A metal cap closes the end of a ceramic insulator, and this piece supplies the filler between them.

- Ceramic end face: flat, metallised, 10 across, with a 3.5 bore.
- Cap: flat nickel-plated brim, 8 across, with a 3.4 spigot that drops into the bore.
- The filler is laid on the ceramic before the cap and must stay centred.
- Vacuum furnace at 820 °C, no flux; later bakes at 450 °C.
- The joint must hold ultra-high vacuum, and no zinc or cadmium is allowed.
- 800 a year; a die would not pay.

Two flat faces call for a flat preform of even thickness, so the cap sits square while the filler melts. I cut it by laser from 0.1 foil of silver-copper eutectic, BVAg-8. This melts at about 780 °C, wets nickel and is free of zinc and cadmium.

The 3.5 hole matches the ceramic's bore, and the cap's 3.4 spigot passes through it and keeps the washer centred. The outside is 10, the same as the ceramic's end, so its edge can be lined up by eye. That leaves 1 mm of foil showing all round the cap's 8 mm brim, which feeds a fillet at the brim's edge.

The model, in build123d:

```python
"""Braze washer. Filler for the joint of cap and insulator."""

from build123d import *

TIP_D = 10
INSULATOR_BORE = 3.5  # the ceramic's bore, which the washer's hole matches
FOIL_T = 0.1
STANDING = (Align.CENTER, Align.CENTER, Align.MIN)

with BuildPart() as washer:
    Cylinder(TIP_D / 2, FOIL_T, align=STANDING)
    Hole(INSULATOR_BORE / 2)

result = washer.part
```
